Focus on our laser head is set by sliding the lens up and down by hand. Please design the tube that carries it.

All heights are from the head body's lower face.
- The body has a vertical 20 H7 bore, 52 mm long, open to a mirror above. An M4 thumb screw enters from the side at +15 and locks the tube.
- Travel is 16 mm. At the top the tube stops against the body, and the lens cell's shoulder is then at −16.
- The lens cell screws in from below by an M26 × 0.75 spigot, 7 mm long.
- The beam is up to 8 mm wide.

A nozzle under the lens reaches 77 mm below the body at the lowest setting. It may carry 1 kg, giving 10 N down and 10 N sideways. The tube must not drop out when the screw is slackened to refocus. 100 a year.

Two diameters do it. A 28 mm collar, 16 mm long, holds the M26 × 0.75 socket and stops against the body. Above it a 19.94 mm stem, 46 mm long, slides in the bore. At the lowest setting 30 mm of stem stays guided, and 10 N at the nozzle loads its upper end with 10 × 77 / 30 = 26 N.

The thumb screw bears on a flat, 8.3 mm off the axis and 21 mm long. That covers the 16 mm travel and the screw's 4 mm width. The flat is 1.7 mm deep, and its upper end catches the screw at the bottom of the travel. At 0.7 mm a turn, the tube cannot fall out until the screw is more than two turns loose.

A 13 mm bore passes the 8 mm beam with room for alignment.

I turn it from 6061-T6. The stem comes first; held by it, the socket is bored and threaded, so the lens sits on the stem's axis. The flat is milled last.

The model, in FreeCAD:

```python
"""Lens tube. The head body's lower face is at z = 83, and the tube is drawn 1 mm below its top stop."""

import FreeCAD as App
import Part
from FreeCAD import Vector

LEG = 28
BODY_BORE = 20
FOCUS_SCREW_Z, FOCUS_RANGE, FOCUS_FLAT = 98, (-15, 1), 8.3  # the flat's upper end catches the screw until it is two turns loose
TUBE_D, TUBE_Z, TUBE_BORE = 28, (66, 82, 128), 13  # collar's diameter; heights of its foot, the shoulder and the stem's top; bore
TUBE_THREAD = 26
CELL_Z = (55, 73)


def block(xs, ys, zs):
    return Part.makeBox(xs[1] - xs[0], ys[1] - ys[0], zs[1] - zs[0], Vector(xs[0], ys[0], zs[0]))


def section(points):
    """The half section (radius, z) of a turned piece."""
    return Part.Face(Part.makePolygon([Vector(r, 0, z) for r, z in points + points[:1]]))


STEM_R, FLAT_Z = BODY_BORE / 2 - 0.03, (FOCUS_SCREW_Z - FOCUS_RANGE[1] - 3, FOCUS_SCREW_Z - FOCUS_RANGE[0] + 2)
TUBE_OUTSIDE = [(TUBE_D / 2 - 0.3, TUBE_Z[0]), (TUBE_D / 2, TUBE_Z[0] + 0.3), (TUBE_D / 2, TUBE_Z[1] - 0.5), (TUBE_D / 2 - 0.5, TUBE_Z[1]),
                (STEM_R, TUBE_Z[1]), (STEM_R, TUBE_Z[2] - 0.5), (STEM_R - 0.5, TUBE_Z[2])]
TUBE_INSIDE = [(TUBE_THREAD / 2, TUBE_Z[0]), (TUBE_THREAD / 2, CELL_Z[1] + 3), (TUBE_BORE / 2, CELL_Z[1] + 3), (TUBE_BORE / 2, TUBE_Z[2])]

tube = section(TUBE_OUTSIDE + TUBE_INSIDE[::-1]).revolve(Vector(0, 0, 0), Vector(0, 0, 1), 360)
tube = tube.cut(block((FOCUS_FLAT, TUBE_D), (-LEG, LEG), FLAT_Z))  # for the focus screw

result = tube
Part.show(result)
```
